The electronics in a robot arm's joint need a cover that a technician can take off with a screwdriver. The joint's body is a 116 mm barrel about z, with a side outlet along x at z 0. Its rim lies in a plane tilted 22°, which crosses the axis at z 34 and rises towards the outlet. A soft seal on that rim works at 2 mm thickness and reaches 58.7 mm from the axis. Four M3 threaded spacers stand at 50 mm radius: their tops are at z 55.1 at 45° and 315°, and at z 49.1 at 135° and 225°, counted from the outlet. Wires arch up to z 58. Cans and elbows knock the cover, and it is wiped wet. Yearly need: 9,000.

Knocks, wet wiping and 9,000 a year point to a moulded shell. I choose ASA, which is tough and keeps its colour, with 2 mm walls and 1.5° of draft.

The crown stands at z 68, so its inside is at 66, 8 mm above the wires' arch. It is domed on a 300 mm radius and rounded by 11 mm at the edge, which spares an elbow a sharp corner there. The four screw recesses cut through that rounding and would bring square edges back into it, so their mouths are rounded by 1 mm.

Each screw sits in a 7 mm wide recess whose 2 mm floor rests on its spacer. The screw then clamps plastic against metal and does not bend the shell. The recesses run out through the side and widen upward by 3°, so they need no slide.

Round the foot, a drafted bead stands about 2 mm outside the barrel. Its 1 mm lip reaches down to 0.8 mm above the rim and shields the seal from a direct splash.

The part in CadQuery (millimetres):

```python
"""Large lid."""

from math import cos, radians, sin, tan
import cadquery as cq

DIAGONALS = (45, 135, 225, 315)
CLEARANCE = {3: 3.4}


class Large:
    r = 58  # barrel
    rim = 34  # middle of the lid seat
    crown, crown_x, lid_edge, bead, bead_proud = 68, 25, 11, 4, 2.8
    post_r, posts, tall_posts = 50, DIAGONALS, (45, 315)
    sleeve = 8


LID_TILT, LID_WALL, LID_DRAFT, LID_DOME, LID_PROUD, RECESS_D = 22, 2, 1.5, 300, 0.3, 7
LID_GAP, LID_SKIRT = 0.8, 1
MOUTH_ROUND = 1  # on the outer edges of the screw recesses
GASKET_FITTED = 2
PLATE_THICK = 5
STANDOFFS = {"Board standoff": 15, "Cover standoff": 12, "Lid standoff": 6, "Tall lid standoff": 12}
BOARD_Z, BOARD_T, COVER_T = STANDOFFS["Board standoff"], 1.6, 1.5
BOARD_TOP = BOARD_Z + BOARD_T
COVER_Z = BOARD_TOP + STANDOFFS["Cover standoff"]
COVER_TOP = COVER_Z + COVER_T
Large.top = Large.sleeve + PLATE_THICK


def slope(angle):
    return tan(radians(angle))


def cone(foot, height, draft):
    return cq.Workplane(obj=cq.Solid.makeCone(foot, foot - height * slope(draft), height))


def lid_seat(j, above=0):
    tilt = radians(LID_TILT)
    return cq.Plane(
        origin=(0, 0, j.rim + above / cos(tilt)),
        xDir=(cos(tilt), 0, sin(tilt)),
        normal=(-sin(tilt), 0, cos(tilt)),
    )


def under_seat(j, above):
    """A block that fills everything below the tilted seat."""
    return cq.Workplane(lid_seat(j, above)).rect(4 * j.r, 4 * j.r).extrude(-2 * j.r)


def lid_standoff(j, angle):
    return "Tall lid standoff" if angle in j.tall_posts else "Lid standoff"


def lid_screws(j):
    """Angle and height of each screw's seat."""
    return [(a, j.top + COVER_TOP + STANDOFFS[lid_standoff(j, a)] + LID_WALL) for a in j.posts]


def lid_form(j, inset):
    """The lid's crowned body with its screw recesses, or with an inset the room in it."""
    dome = cq.Workplane("XY", origin=(j.crown_x, 0, j.crown - LID_DOME)).sphere(LID_DOME - inset)
    form = (
        cone(j.r + LID_PROUD - inset, j.crown + 5, LID_DRAFT)
        .intersect(dome)
        .faces("%SPHERE")
        .edges()
        .filter(lambda e: e.Length() > 2 * j.r)
        .fillet(j.lid_edge - inset)
    )
    width, rise = RECESS_D + 1.6 * inset, 20
    top_width = width + 2 * rise * slope(3)
    for angle, z in lid_screws(j):
        recess = (
            cq.Workplane("XY", origin=(j.post_r + 6, 0, z - inset))
            .slot2D(12 + width, width)
            .workplane(offset=rise)
            .slot2D(12 + top_width, top_width)
            .loft()
            .rotate((0, 0, 0), (0, 0, 1), angle)
        )
        form = form.cut(recess)
    if not inset:  # the recesses cut through the crown's rounding, so their mouths are rounded after it
        form = form.faces("%PLANE").edges("%BSPLINE").fillet(MOUTH_ROUND)
    return form


def lid_outside(j):
    bead = (
        cone(j.r + j.bead_proud, j.crown, 1)
        .intersect(under_seat(j, LID_GAP + j.bead))
        .faces(">Z")
        .edges()
        .fillet(1)
    )
    return lid_form(j, 0).union(bead)


def gasket_rebate(j):
    return cone(j.r + j.bead_proud - LID_SKIRT, j.crown, 1).intersect(under_seat(j, GASKET_FITTED))


def make_lid(j):
    lid = (
        lid_outside(j)
        .cut(lid_form(j, LID_WALL))
        .cut(gasket_rebate(j))
        .cut(under_seat(j, LID_GAP))
    )
    for angle, z in lid_screws(j):
        hole = (
            cq.Workplane("XY", origin=(j.post_r, 0, z))
            .circle(CLEARANCE[3] / 2)
            .extrude(-LID_WALL)
            .rotate((0, 0, 0), (0, 0, 1), angle)
        )
        lid = lid.cut(hole)
    return lid


result = make_lid(Large)
```
